Design the body of six RJ45 sockets in a rack panel. Datum: window centre on the panel's face; z rearward.

- Window 95 x 16.3 mm in 1.6 mm steel, entered from behind. The steel's back is flat to y = ±19.2.
- Ports at 15.8 mm pitch, to IEC 60603-7: 11.9 x 6.8 mm at the plug's stop, catches ending at z = 2.4.
- Each port takes a contact insert from behind, 12.0 x 9.6 mm over its crush ribs, centred at y = 3.35, from z = 15.2 to 17.6. Its comb, 10 mm wide, reaches forward to z = 11; its hairpin contacts, 0.48 mm wide at 1.02 mm pitch, to 1.95.
- Circuit board, 37 mm high, front at z = 17.6, with 2.3 mm locating holes at (±31.6, 7.5). Contact tails end at z = 20.4. Solder tails at y = ±14 stand 1.2 mm forward of the board.

Loads: plug 100 N in, cord 75 N out, 150 N forward on the board. V-0, dry rooms; 200,000 a year.

Black ABS V0, injection moulded with a straight pull. The chambers for the contacts and the room behind the catches are cored from the rear, so no slide is needed.

The face is 94.4 x 15.9 mm, to clear the window. Behind it a roof and a floor tie the six port shells into one beam against plug forces. They also overlap the steel, so a pulled cord draws them against it.

The 150 N on the board goes through six ribs, 1.8 mm thick and 37 mm high, that stand on the steel's back. They arch 2 mm deep over the solder tails.

Each contact's bend lies in its own slot behind the face, 0.56 mm wide at the bottom. The dividers are only 1.2 mm high, so that they fill. The insert seats are 11.9 x 9.5 mm, which crushes the ribs by 0.05 mm a side. Two 2.2 mm pegs, 4 mm long, enter the board 1.2 mm before the tails do.

The model, in FreeCAD:

```python
"""Jack housing."""

import FreeCAD as App
import Part
from FreeCAD import Vector
from math import radians, tan

DRAFT = 0.5
PLAY = 0.2
SHEET = 1.6
STANDOFF_L = 16
PORTS, PORT_PITCH, PINS, PIN_PITCH = 6, 15.8, 8, 1.02
PORT_W, PORT_H, CEILING = 12.05, 6.95, 3  # at the mouth; with the draft, 11.9 x 6.8 at the plug's stop
FLOOR = CEILING - PORT_H
LATCH_W, LATCH_Y, LEVER_W, LEVER_Y = 6.3, -5.55, 4.06, -7
CATCH_Z, STOP_Z, STOP_H, BACK_Z = 2.4, 8.6, 1.3, 11
FACE_W, FACE_H = 94.4, 15.9
BOARD_Z = SHEET + STANDOFF_L
JACK_WALL, BACK_T, CHAMBER_W, ROOF, SILL, SHELL_TOP, SHELL_LOW = 1.15, 1.4, 10.3, 8.1, -1.4, 9.4, -8.7
LATCH_ROOM_W, LATCH_ROOM_LOW, LATCH_ROOM_HIGH = 6.6, -7.15, -3.45
RIB_T, RELIEF_Y, RELIEF_W, RELIEF_DEPTH, GUIDE_Z = 1.8, 12.8, 6, 2, 2.8
PEG_D = 2.2
PEG_L = 4
PEG_POINT = 0.5
PEG_Y = 7.5
POST_D = 2.6
SEAT_W = 11.9
INSERT_L = 2.4
COMB_MOUTH = 0.66
COMB_SLOT = 0.56
INSERT_Z = BOARD_Z - INSERT_L
LEG_Y = 6.9
BOARD_H = 37


def row(count, pitch):
    return [(i - (count - 1) / 2) * pitch for i in range(count)]


PORT_XS = row(PORTS, PORT_PITCH)
PIN_XS = row(PINS, -PIN_PITCH)  # pins 1 to 8; the odd ones have straight tails
PEG_AT = [(x, PEG_Y) for x in row(2, 4 * PORT_PITCH)]


def blocks(places, width, height, start, end, draft=DRAFT):
    """Blocks centred on the places, which narrow from the depth start to the depth end."""
    length = abs(end - start)
    inset = length * tan(radians(draft))
    x, y = width / 2, height / 2
    block = Part.makeWedge(-x, 0, -y, -y + inset, -x + inset, x, length, y, y - inset, x - inset)
    block = block.rotated(Vector(0, 0, 0), Vector(1, 0, 0), 90 if end > start else -90)
    return [block.translated(Vector(px, py, start)) for px, py in places]


def at_ports(start, end, width, low, high, draft=0):
    """One block at each port, from the depth start to the depth end."""
    places = [(x, (low + high) / 2) for x in PORT_XS]
    return blocks(places, width, high - low, start, end, draft)


def comb_slot(mouth, end):
    """The way for one contact between two teeth, which narrows from its mouth to its end, each (z, low, high)."""
    sections = []
    for width, (z, low, high) in ((COMB_MOUTH, mouth), (COMB_SLOT, end)):
        corners = [
            Vector(-width / 2, low, z),
            Vector(width / 2, low, z),
            Vector(width / 2, high, z),
            Vector(-width / 2, high, z),
        ]
        sections.append(Part.makePolygon(corners + corners[:1]))
    return Part.makeLoft(sections, True, True)


def make_port_cavities():
    """The room for the plugs, as it opens to the front."""
    return (
        at_ports(0, STOP_Z, PORT_W, FLOOR, CEILING, DRAFT)
        + at_ports(STOP_Z, BACK_Z, PORT_W - PLAY, FLOOR + STOP_H, CEILING - PLAY)
        + at_ports(STOP_Z, BACK_Z, LATCH_W, FLOOR + PLAY, 0)
        + at_ports(0, CATCH_Z, LATCH_W, LATCH_Y, 0)
        + at_ports(0, CATCH_Z, LEVER_W, LEVER_Y, 0)
    )


def make_rear_rooms():
    """Cored from behind: the contact chamber, the room behind the catches and the room behind the back wall."""
    return (
        at_ports(BOARD_Z, GUIDE_Z, CHAMBER_W, SILL - PLAY / 2, ROOF - PLAY / 2, DRAFT)
        + at_ports(BOARD_Z, CATCH_Z, LATCH_ROOM_W, LATCH_ROOM_LOW, LATCH_ROOM_HIGH, DRAFT)
        + at_ports(BOARD_Z, BACK_Z + BACK_T, CHAMBER_W, FLOOR, 0, DRAFT)
    )


depth = BOARD_Z - SHEET
guide = comb_slot((GUIDE_Z, CEILING - PLAY, ROOF - 2 * PLAY), (SHEET, CEILING - PLAY, LEG_Y))
housing = Part.makeBox(FACE_W, FACE_H, SHEET, Vector(-FACE_W / 2, -FACE_H / 2, 0))

# a roof and a floor make the six shells one beam
beam_t = SHELL_TOP - ROOF
beam = blocks([(0, ROOF + beam_t / 2), (0, SHELL_LOW + beam_t / 2)], FACE_W, beam_t, SHEET, BOARD_Z)
housing = housing.multiFuse(
    beam
    + at_ports(SHEET, BOARD_Z, PORT_W + 2 * JACK_WALL, FLOOR - JACK_WALL, SHELL_TOP, DRAFT)
    + at_ports(SHEET, BOARD_Z, LATCH_ROOM_W + 2 * BACK_T, SHELL_LOW, 0, DRAFT)
    # ribs take the punch-down force from the board to the faceplate
    + at_ports(SHEET, BOARD_Z, RIB_T, -BOARD_H / 2, BOARD_H / 2, DRAFT)
).removeSplitter()
reliefs = [(0, y) for y in row(2, 2 * RELIEF_Y)]  # the ribs arch over the terminals' solder joints
housing = housing.cut(blocks(reliefs, FACE_W, RELIEF_W, BOARD_Z, BOARD_Z - RELIEF_DEPTH))

post = Part.makeCone(POST_D / 2, POST_D / 2 - depth * tan(radians(DRAFT)), depth)
peg = Part.makeCone(PEG_D / 2, PEG_D / 2 - PEG_L * tan(radians(DRAFT)), PEG_L, Vector(0, 0, depth))
tip = [edge for edge in peg.Edges if edge.BoundBox.ZMin > depth + PEG_L / 2]
pointed_post = post.fuse(peg.makeChamfer(PEG_POINT, tip))
housing = housing.multiFuse([pointed_post.translated(Vector(x, y, SHEET)) for x, y in PEG_AT])
housing = housing.removeSplitter()

housing = housing.cut(make_port_cavities()).cut(make_rear_rooms())
# each contact's bend lies in a slot
slots = [guide.translated(Vector(port + x, 0, 0)) for port in PORT_XS for x in PIN_XS]
housing = housing.cut(slots)
housing = housing.cut(at_ports(INSERT_Z, BOARD_Z, SEAT_W, SILL, ROOF))  # seats for the inserts

result = housing.removeSplitter()
Part.show(result)
```
